Children twist the turret of this toy by hand, and its drive must slip before teeth break. The pinion turns freely on an upright 2 mm steel pin. From below, a spring of 0.6 N/mm presses a nylon worm wheel against it with 4.3 N. Call that wheel's upper face zero. The face has twelve conical dimples on a radius of 5.5 mm, each 2.44 mm across at the mouth, 1.04 mm at the floor and 0.62 mm deep. The turret's gear has 60 teeth of module 1 at 20°, their profile shifted inward by 0.4 of the module, lies 7.1 to 10.1 mm above zero, and has its axis 35 mm away. A fixed boss, 5 mm across, ends the room at 11.1 mm. The drive should slip either way at about 30 mN m on this pinion, and 100,000 are needed a year.

The 35 mm centre distance and 60 teeth of module 1 leave ten teeth for the pinion. So few would be undercut, so the profile is shifted outward by 0.4 of the module, as much as the gear's is shifted inward, which keeps the 35 mm.

Under the teeth is a flange 14.4 mm across with six blunt cones for the dimples. Six cones in twelve dimples catch again every 30°. Their flanks rise at 41°. With a friction angle of 11° the seated spring alone would hold them up to 4.3 N × tan 52° × 5.5 mm = 30 mN m. To let go they push the wheel down by 0.6 mm, where the spring gives 4.7 N. But the worm holds the wheel by its teeth, 10 mm from the pin's axis, so at 46 mN m worm and pin each press on it sideways with 4.6 N, and their friction adds 2 × 4.6 N × tan 11° = 1.8 N to the spring. The torque thus peaks at 6.5 N × tan 52° × 5.5 mm = 46 mN m, nearly equally both ways. That misses the 30 asked for.

The spring must therefore be 2.8 mm shorter when free, at the same 0.6 N/mm, so that it presses with 2.6 N. As the cones let go it then gives 3.0 N and the friction 1.1 N, so the torque peaks at 4.1 N × tan 52° × 5.5 mm = 29 mN m, or about 30 with the drag on the boss above.

I mould it in acetal, which slides well on the nylon wheel and on steel. Even with the 4.3 N spring the teeth carry only 49 / 5 = 10 N at slip, with 3 mN m of drag on the boss included.

From the flange's underside the piece is 11 mm high, which leaves 0.1 mm under the boss as drawn. The spring lifts the pinion through this gap, so it runs on the boss. With the same friction and the 4.3 N spring, that adds 6.5 N × tan 11° × 2 mm = 3 mN m when the turret is twisted. The bore is 2.15 mm and straight for its first 6 mm, so that the pinion runs true, and slightly drafted beyond that so that it leaves its core.

The model, in OpenSCAD:

```openscad
// Clutch pinion. z = 0 is the underside of its flange.

$fn = 96;

DRAFT = 1.0;
PIN_BORE = 2.15;
MODULE = 0.5;
SHIFT = 0.4;
BACKLASH = 0.06;
FACE = 3;
YAW_MODULE = 1;
Z_CLUTCH = 10;
CLUTCH_R = 5.5;
CLUTCH_TEETH = 6;
CLUTCH_DEPTH = 0.6;
eps = 0.01;

function polar(radius, angle) = radius * [cos(angle), sin(angle)];

// Points of the arc from a through b to c, which is less than a half circle.
function arc(a, b, c, steps) =
    let (
        u = b - a,
        v = c - a,
        d = 2 * (u.x * v.y - u.y * v.x),
        centre = a + [v.y * (u * u) - u.y * (v * v), u.x * (v * v) - v.x * (u * u)] / d,
        r = norm(a - centre),
        start = atan2(a.y - centre.y, a.x - centre.x),
        end = atan2(c.y - centre.y, c.x - centre.x),
        sweep = (end - start + 540) % 360 - 180
    )
    [for (i = [0:steps]) centre + polar(r, start + sweep * i / steps)];

function involute(angle) = tan(angle) - angle * PI / 180;

// A boss of diameter d at start, which narrows toward end.
module cone(d, start, end, draft = DRAFT) {
    translate([0, 0, start])
        cylinder(h = end - start, r1 = d / 2, r2 = d / 2 - (end - start) * tan(draft));
}

// A gear's bore on its pin: a lead-in, straight for 6, and drafted beyond.
module long_bore(start, end) {
    r = PIN_BORE / 2;
    r_end = r + (end - start - 6) * tan(0.6);
    rotate_extrude()
        polygon([
            [0, start - eps], [r + 0.3, start - eps], [r + 0.3, start],
            [r, start + 0.3], [r, start + 6],
            [r_end, end], [r_end, end + eps], [0, end + eps]
        ]);
}

// The outline of an involute gear of 20 degrees, with round roots and a tooth on +x; its tips are cut back.
module teeth(count, shift, module_size = MODULE) {
    pitch = module_size * count / 2;
    pressure = 20;
    base = pitch * cos(pressure);
    root = pitch + module_size * (shift - 1.25);
    tip = pitch + module_size * (shift + 1) - 0.1;
    thick = module_size * (PI / 2 + 2 * shift * tan(pressure)) - BACKLASH * module_size / MODULE;
    low = root + 0.25 * module_size;
    mid = (base + tip) / 2;

    function half(r) =
        (thick / 2 / pitch + involute(pressure) - involute(acos(min(base / r, 1)))) * 180 / PI;

    pitch_angle = 360 / count;
    polygon([
        for (k = [0:count - 1])
            let (angle = k * pitch_angle)
            each concat(
                arc(polar(base, angle - half(base)), polar(mid, angle - half(mid)),
                    polar(tip, angle - half(tip)), 10),
                arc(polar(tip, angle + half(tip)), polar(mid, angle + half(mid)),
                    polar(base, angle + half(base)), 10),
                arc(polar(low, angle + half(base)), polar(root, angle + pitch_angle / 2),
                    polar(low, angle + pitch_angle - half(base)), 12)
            )
    ]);
}

// A blunt cone that points down from z = 0; its flank of 41 degrees lets go both ways.
module clutch_tooth() {
    rotate_extrude()
        polygon([[0, 0.1], [1.2, 0.1], [1.2, 0], [0.5, -CLUTCH_DEPTH], [0, -CLUTCH_DEPTH]]);
}

difference() {
    union() {
        cone(2 * CLUTCH_R + 3.4, 0, FACE);
        translate([0, 0, FACE - eps])
            linear_extrude(height = 8 + eps)
                teeth(Z_CLUTCH, SHIFT, YAW_MODULE);
        for (k = [0:CLUTCH_TEETH - 1])
            rotate([0, 0, k * 360 / CLUTCH_TEETH])
                translate([CLUTCH_R, 0, 0])
                    clutch_tooth();
    }
    long_bore(0, 11);
}
```
